- Inside a chiller's air duct, this part carries two fans and guides the heat-sink core as it slides in.
- Datum: bench level, middle of the case front; x right, y rear, z up, in mm.
- Duct: inner faces at y 154.7 and 405.3, roof underside z 178.8. Each leg has M4 clearance holes at x/z -52/156 and 93/40.
- Fans: 120 square, 38 deep, bore 116, holes 105 apart, centred at z 114, y 219 and 341. They blow to the right at 200 Pa.
- Left wall of the case: inner face x -104.
- Core: 6.4 kg, enters from the right, underside z 50.3. Its base reaches x -56.5, its fins x -42.
- Hoses run below from front to rear, between x -21 and 83, up to z 47.
- Fans must be changeable from the left, with the core in place.
- 1,500 are needed each year.

The fans need a wall and the core needs a floor, so one sheet folded to an L gives both. It is 1.2 mm galvanised steel, punched and bent.

The wall's fan face is at x -62. Fans 38 deep then end at x -100, 4 short of the case wall. Between the wall and the fins lie 18.8 mm, in which the air spreads behind the fan hubs. Each opening is 114 across, just inside the 116 bore.

Eight 5.4 holes take pressed-in M4 nuts. With the core in place nobody can hold a loose nut behind the wall, so the fans must unscrew from the left alone.

The floor's top is at z 50.2, only 0.1 below the core, so the core arrives level with its screw holes. The floor also keeps air from escaping down to the hoses.

Pressure on the wall is small: 200 Pa x 0.245 x 0.129 m = 6 N. Four folded tabs with nuts hold the plate to the duct's legs.

The model, in build123d:

```python
"""Fan plate. Carries the two fans; the core slides in on its floor, level with the screw holes"""

from build123d import *

WIDTH = 210
BOTTOM = 10
TOP = 390
SHOULDER = 288
SLOPE = 30
T = 1.2
SKIN = 1
LIP = 18
INNER = WIDTH / 2 - SKIN
M4 = 4
NUT_HOLE = 5.4
BASE_SCREWS = [(33, 19), (226, 19), (410, 19)]  # y, z
REAR_SCREWS = [(410, 270), (410, 330)]
FRAME_SCREWS = [(10, 32), (10, 243), (154, 359), (183, 352)]
COVER_SCREWS = [(226, 378), (410, 378)]
TOE_SCREWS = [(-40, 10), (40, 10)]  # x, y
FEET = [(x, y) for x in (-78, 78) for y in (60, 375)]
SIDE_FAN = (222, 277)
LCD_V = 148
TANK_Y = 56
TANK_D = 98
JACKET = 5
BRACKET_SCREWS = [(-52, 108), (52, 108)]
CORE_Y = 280
CORE_Z = 114
SINK_L = 250
CORE_FRONT, CORE_REAR = CORE_Y - SINK_L / 2, CORE_Y + SINK_L / 2
DUCT_W, DUCT_TOP, FAN_WALL, FAN_FLOOR = 200, 180, -62, 49
DUCT_SCREWS, DUCT_PINS = ([(x, CORE_Y + y) for x in row for y in (-116, 116)] for row in ((-92, 92), (-50,)))
TAB_SCREWS, STAY = [(-52, 156), (93, 40)], (381, DUCT_TOP + 9)
FAN_PITCH = 105
FAN_BORE = 116
FAN_YS = (219, 341)
GUARD_Y = TANK_Y + TANK_D / 2 + JACKET
GUARD_SCREWS = [(-76, 248), (76, 248)]
HANGING = (Align.CENTER, Align.CENTER, Align.MAX)
RIGHT, LEFT, FRONT, REAR, DOWN = (90, 90, 0), (90, -90, 0), (90, 0, 0), (-90, 0, 0), (0, 180, 0)
ON_SLOPE = Location((0, 0, SHOULDER), (SLOPE, 0, 0))


def both_sides(places, x):
    """Places on the right and left wall, z pointing outward."""
    return [Location((s * x, y, z), turn) for s, turn in ((1, RIGHT), (-1, LEFT)) for y, z in places]


def both_legs(places, out):
    """Places on the duct's front and rear leg, z pointing outward."""
    return [Location((x, y, z), turn) for y, turn in ((CORE_FRONT - out, FRONT), (CORE_REAR + out, REAR)) for x, z in places]


FANS = [Location((FAN_WALL, y, CORE_Z), LEFT) for y in FAN_YS] + [Location((INNER, *SIDE_FAN), LEFT)]
FAN_HOLES = list(GridLocations(FAN_PITCH, FAN_PITCH, 2, 2))
FAN_NUTS = [fan * at for fan in FANS[:2] for at in FAN_HOLES]
NUTS = [(sheet, at) for sheet, places in {
    "Chassis": both_sides(BASE_SCREWS + REAR_SCREWS, INNER) + [Location((*at, BOTTOM), DOWN) for at in FEET],
    "Front frame": both_sides(FRAME_SCREWS, INNER) + [Location((x, T, z), REAR) for x, z in GUARD_SCREWS + BRACKET_SCREWS]
    + [Location((*at, BOTTOM + T), DOWN) for at in TOE_SCREWS],
    "Right side": both_sides(COVER_SCREWS, WIDTH / 2)[:2],
    "Left side": both_sides(COVER_SCREWS, WIDTH / 2)[2:],
    "Duct": [Location((*at, BOTTOM + T), DOWN) for at in DUCT_SCREWS] + [Location((-INNER, *STAY), LEFT)],
    "Fan plate": both_legs(TAB_SCREWS, 0) + FAN_NUTS}.items() for at in places]
STUDS = [("Front frame", ON_SLOPE * Location((78, LCD_V, 0), DOWN), 1), ("Front frame", ON_SLOPE * Location((-78, LCD_V, 0), DOWN), 2),
         ("Front frame", Location((-62, 0, 68), REAR), 1), ("Top cover", Location((40, 215, TOP), DOWN), 1),
         ("Left side", Location((-WIDTH / 2, 135, 310), RIGHT), 1), ("Chassis", Location((-58, 52, BOTTOM)), 1),
         ("Splash guard", Location((20, GUARD_Y, 222), REAR), 1), ("Splash guard", Location((-15, GUARD_Y, 222), REAR), 2)]


def thickness(sheet):
    return SKIN if sheet in ("Right side", "Left side", "Top cover") else T


def flange(start, end, way, height, t=T):
    """A square bend of inside radius t and its leg; start to end is the outer corner."""
    edge = Vector(end) - Vector(start)
    with BuildPart() as leg:
        with BuildSketch(Plane(start, x_dir=Vector(way).cross(edge), z_dir=edge)):
            with Locations((2 * t, 2 * t)):
                Circle(2 * t)
                Circle(t, mode=Mode.SUBTRACT)
            Rectangle(2 * t, 2 * t, align=Align.MIN, mode=Mode.INTERSECT)
            with Locations((0, 2 * t)):
                Rectangle(t, height - 2 * t, align=Align.MIN)
        extrude(amount=edge.length)
    return leg.part


def holes(places, d, depth):
    with Locations(*places):
        Cylinder(d / 2, depth, align=HANGING, mode=Mode.SUBTRACT)


def clinch_holes(sheet, stands=Location()):
    for d, places in ((NUT_HOLE, [at for host, at in NUTS if host == sheet]), (M4, [at * Rotation(*DOWN) for host, at, _ in STUDS if host == sheet])):
        if places:
            holes([stands.inverse() * at for at in places], d, thickness(sheet))


length, end = SINK_L - 4 * T, DUCT_W / 2
with BuildPart() as plate:
    add(flange((FAN_WALL, CORE_FRONT, 170), (FAN_WALL, CORE_FRONT, 146), (1, 0, 0), LIP))
    add(flange((end, CORE_FRONT, FAN_FLOOR + T), (end - 14, CORE_FRONT, FAN_FLOOR + T), (0, 0, -1), LIP))
    mirror(about=Plane.XZ.offset(-CORE_Y))
    with Locations((FAN_WALL + 2 * T, CORE_Y - length / 2, FAN_FLOOR)):
        Box(end - FAN_WALL - 2 * T, length, T, align=Align.MIN)
    add(flange((FAN_WALL, CORE_Y + length / 2, FAN_FLOOR), (FAN_WALL, CORE_Y - length / 2, FAN_FLOOR), (0, 0, 1), DUCT_TOP - 2 - FAN_FLOOR))
    clinch_holes("Fan plate")
    with BuildSketch(Plane.YZ.offset(FAN_WALL)):
        with Locations(*[(y, CORE_Z) for y in FAN_YS]):
            Circle(FAN_BORE / 2 - 1)
    extrude(amount=T, mode=Mode.SUBTRACT)

result = plate.part
```
